- Job: a glowing band round a delivery robot, between its base and its column, that shows guests its state.
- Datum: the top face of a round steel deck of 224 mm radius, on its axis.
- Deck: six M3 threads at 215.5 mm radius, 60 degrees apart.
- Column above: its lower edge is 240 mm in outer radius and 237 inside, and slopes from 23 mm up at the outside to 22.75 mm at the inside.
- Bumper below: its top is level with the deck, and it slides 10 mm under the band. Outside the deck, nothing may hang below the datum.
- Light source: a flexible LED strip, 10 mm wide and 2 mm thick, 12 V and 10 W. It needs a wall to stick to, and its dots should blur.
- Indoors, wiped with cleaner; 3,000 a year.

The band must pass light, blur it and take knocks from luggage, so it is moulded in opal PC.

Its section is a channel that opens downward, with walls of 2.5 mm. The LED strip sticks to the inner wall at 222.5 mm radius and shines outward across about 14 mm of air before it meets the visible wall. That distance helps to spread the dots. The outer wall ends 1 mm above the deck's level, clear of the sliding bumper.

A flat foot runs inward to 211 mm radius for the six screws. A moulding this wide varies in diameter with its shrinkage. The holes are therefore radial slots, 4.8 x 3.6 mm: an M3 screw has 0.9 mm of play each way along the radius but only 0.3 mm across it, so the slots together keep the ring centred.

The top stops 0.5 mm under the column's outer edge and 0.25 mm under its inner edge, and a thin lip rises 4 mm inside it.

The model, in CadQuery:

```python
"""Light ring. Heights count from the floor: the datum, the deck's top face, lies at z = 214."""

import cadquery as cq

WALL = 3
COVE = WALL / 2
RING_Z0, RING_Z1, RING_R0, RING_R1 = 215, 236.5, 241, 240
RING_WALL_R, RING_FOOT_R, RING_SCREW_R = 222.5, 211, 215.5
RING_SLOT_L, RING_SLOT_W = 4.8, 3.6  # radial slots take up the scatter of its shrinkage and keep it centred
RING_SCREWS = 6
DECK_Z = 211
PLATE_T = 3
DECK_TOP = DECK_Z + PLATE_T


def figure(points):
    """A face through these corners; a third number is that corner's radius."""
    corners = [p[:2] for p in points]
    face = cq.Sketch().polygon(corners + corners[:1])
    for x, y, radius in (p for p in points if len(p) == 3):
        face = face.reset().vertices(cq.selectors.NearestToPointSelector((x, y, 0))).fillet(radius)
    return face.reset()


def turned(points):
    """A profile of (radius, z) revolved about z."""
    return cq.Workplane("XZ").placeSketch(figure(points)).revolve(360, (0, 0, 0), (0, 1, 0))


def moulding(form, *holes):
    """A moulded piece is its outside, which the cavity forms, less its room, which the core forms, and the holes of slides and drills."""
    part, room = form
    for cut in (room, *holes):
        part = part.cut(cut)
    return part


def light_ring_form():
    t, foot = 2.5, DECK_TOP + 2.5
    outside = turned([
        (RING_FOOT_R, DECK_TOP), (RING_R0, DECK_TOP), (RING_R0, RING_Z0), (RING_R1, RING_Z1),
        (235.2, RING_Z1), (234.8, RING_Z1 + 4), (233.6, RING_Z1 + 4), (233.4, RING_Z1),
        (RING_WALL_R - t + 0.3, RING_Z1), (RING_WALL_R - t, foot, COVE), (RING_FOOT_R + 0.1, foot),
    ])
    slots = (
        cq.Workplane("XY", origin=(0, 0, DECK_Z))
        .polarArray(RING_SCREW_R, 0, 360, RING_SCREWS)
        .slot2D(RING_SLOT_L, RING_SLOT_W)
        .extrude(8)
    )
    room = turned([
        (RING_WALL_R, DECK_Z), (400, DECK_Z), (400, RING_Z0), (RING_R0 - t, RING_Z0),
        (RING_R1 - t + 0.3, RING_Z1 - t, COVE), (RING_WALL_R + 0.25, RING_Z1 - t, COVE),
    ])
    return outside.cut(slots), room


result = moulding(light_ring_form())
```
